- Job: the fixed vertical pivot of a swinging leg under a patient lift. 4,800 a year.
- Heights are from the underside of the base's closing plate, below which nothing may project.
- Plate: 4 thick, with a 20 mm hole. It is fitted after the pin, which goes in from below.
- Leg: two bushes of 20 mm bore, their bodies at 25.5 to 45.5 and 66.5 to 86.5. The lower bush's 30 mm flange has its underside at 24, and the pin must hold the leg up there.
- Base casting: a 20 mm bore from 88.4 up to 116.
- Load: up to 950 N m of bending from the leg, with all the patient's weight on one side. The two bushes pass it on as a sideways couple. Proof load is 1.5 times that.
- Dry indoor use, with wet floors at times.

The bushes' middles are 41 mm apart, so the couple is 950 / 0.041 = 23.2 kN at each. Plate and casting hold the pin about 100 mm apart, with 9.5 kN each. At the lower bush this bends it with 9.5 kN x 33.5 mm = 318 N m, or about 408 MPa on 20 mm, and 611 MPa at the proof load. Plain carbon steel would yield, so I choose 42CrMo4, bought quenched and tempered, turned and zinc plated. In that state it yields at no less than 750 MPa in this size; soft annealed, it too would yield at the proof load.

The shank is 19.96 mm and ends 1 mm short of the bore's end. A collar of 28 mm carries the lower bush's flange at 24 mm height, and a 1 mm radius eases the corner where the shank leaves it. Below, the pin narrows to 24 mm and stands on the plate by that shoulder. A 19.9 mm spigot fills the plate's hole and ends flush, so the plate both supports and retains the pin. No clip or nut is needed.

The model, in build123d:

```python
"""Leg pin, upright as fitted. Its z = 0 is the plate's upper face, 4 mm above the brief's datum.
PLATE_Z, BASE_Z, LEG_Z and LEG_PIN_TOP are heights above the floor."""

import math
from build123d import *

PLATE_Z, PLATE_T = 26, 4
BASE_Z = PLATE_Z + PLATE_T
LEG_Z = 82
LEG_PIN_D, LEG_BUSH = 20, (20, 23, 21.5, 30, 1.5)  # bore, outside, length, flange, its thickness
LEG_SEAT = 30.5
LEG_PIN_TOP = 141
sin, cos, tan = (lambda a, f=f: f(math.radians(a)) for f in (math.sin, math.cos, math.tan))


def rounded(corners):
    """A face from its corners (x, y) or (x, y, radius)."""
    points, edges = [Vector(c[0], c[1]) for c in corners], []
    ends = []
    for k, corner in enumerate(corners):
        p, radius = points[k], corner[2] if len(corner) > 2 else 0
        u, v = (points[k - 1] - p).normalized(), (points[(k + 1) % len(points)] - p).normalized()
        half = u.get_angle(v) / 2
        reach = radius / tan(half)
        ends.append((p + u * reach, p + (u + v).normalized() * (radius / sin(half) - radius) if radius else None, p + v * reach))
    for (start, middle, end), following in zip(ends, ends[1:] + ends[:1]):
        if middle is not None:
            edges.append(Edge.make_three_point_arc(start, middle, end))
        if (following[0] - end).length > 1e-5:
            edges.append(Edge.make_line(end, following[0]))
    face = Face(Wire(edges))
    return face if face.normal_at().Z > 0 else -face


def half_section(steps):
    """The sketch of a turned piece from its (diameter, z) or (diameter, z, radius)."""
    return Plane.XZ * rounded([(s[0] / 2, *s[1:]) for s in steps])


LEG_COLLAR = LEG_Z - LEG_SEAT - LEG_BUSH[4] - BASE_Z
LEG_PIN = [(0, -PLATE_T), (LEG_PIN_D - 0.7, -PLATE_T), (LEG_PIN_D - 0.1, 0.3 - PLATE_T), (LEG_PIN_D - 0.1, 0), (24, 0), (24, LEG_COLLAR - 9), (28, LEG_COLLAR - 7),
           (28, LEG_COLLAR - 0.5), (27, LEG_COLLAR), (LEG_PIN_D - 0.04, LEG_COLLAR, 1), (LEG_PIN_D - 0.04, LEG_PIN_TOP - BASE_Z - 1),
           (LEG_PIN_D - 2.04, LEG_PIN_TOP - BASE_Z), (0, LEG_PIN_TOP - BASE_Z)]

with BuildPart() as pin:
    revolve(half_section(LEG_PIN), Axis.Z)

result = pin.part
```
